The battery of a paper quadcopter lies between a deck and a floor, each made in two halves so that either end can be opened. I want one design for all four halves: 12,000 a year.

Measure from the bay's middle and the centre line. Upright 1 mm walls stand 18 mm each side. At each level they have plain 1.0 mm slots that start at the bay's ends, 19.8 mm from the middle, and stop 9.8 mm from it. Each half slides in from its own end and meets its partner in the middle.

The battery is 34 mm wide, weighs 15 g, is pressed down by foam with 1.4 N, and ends 20.2 mm behind the middle. A stretched rubber band, 1.2 mm thick, comes down from above and behind in two strands 5.4 mm each side, rounds the battery's rear end and runs forward under the floor. It must pull the battery forward.

Each half is a flat plate of 1 mm card, 43 mm wide and 19.8 mm long, laser-cut. Two slots, 18 mm each side, start at the inner edge and end at 9.8 mm, where they meet the ends of the walls' slots. The walls do not grip, so these narrow to 0.85 mm and hold the half in place. Outside the walls 3 mm of card remains.

The band decides the outer edge. With a straight edge at 19.8 mm, the band would drop almost vertically from the battery's end at 20.2 mm and would not pull forward. A recess about 30 mm wide and 2.3 mm deep lets it turn forward under the battery, so it draws the battery home.

Only the rear floor half needs the recess. All four have it, because one shape saves sorting in the kit. The load, about 1.6 N with the battery's weight, is small for the plate.

The model, in CadQuery:

```python
"""Bay plate. Half of the deck or of the bay's floor; two meet at y = 0."""

import cadquery as cq

T = 1.0  # board, green on both faces
SLOT = T  # guides the board without drag
THROAT, THROAT_L, THROAT_RAMP = 0.85, 1.5, 0.5  # in one plate of each crossing the slot's end pinches the other by 0.15
LEAD_IN = 0.4  # chamfer at each slot's mouth
OUTER_X = 18
BAY_HALF = 19.8
BAY_SLOT, BAY_NOTCH, BAY_NOTCH_X = 9.8, 2.3, 15
PLATE_HALF = 21.5  # half width of the plate


def slot(x, y, toward, length):
    """A slot that stops at x, y and opens in the direction toward (degrees), with a lead-in at its mouth and a throat at its end."""
    side = [
        (0, THROAT / 2),
        (THROAT_L, THROAT / 2),
        (THROAT_L + THROAT_RAMP, SLOT / 2),
        (length - LEAD_IN, SLOT / 2),
        (length, SLOT / 2 + LEAD_IN),
        (length + 1, SLOT / 2 + LEAD_IN),
    ]
    return (
        cq.Workplane("XY")
        .polyline([(u, -v) for u, v in side] + side[::-1])
        .close()
        .extrude(T, both=True)
        .rotate((0, 0, 0), (0, 0, 1), toward)
        .translate((x, y, 0))
    )


notch = BAY_HALF - BAY_NOTCH
half = (
    cq.Workplane("XY")
    .polyline([
        (0, 0),
        (PLATE_HALF, 0),
        (PLATE_HALF, BAY_HALF),
        (BAY_NOTCH_X + 1, BAY_HALF),
        (BAY_NOTCH_X - 1, notch),
        (0, notch),
    ])
    .close()
    .extrude(T / 2, both=True)
    .edges("|Z and (not <X) and (not <Y)")
    .fillet(2)
    .edges("|Z and >X and <Y")
    .fillet(0.5)
    .cut(slot(OUTER_X, BAY_SLOT, -90, BAY_SLOT))
)

result = half.mirror("YZ", union=True)
```
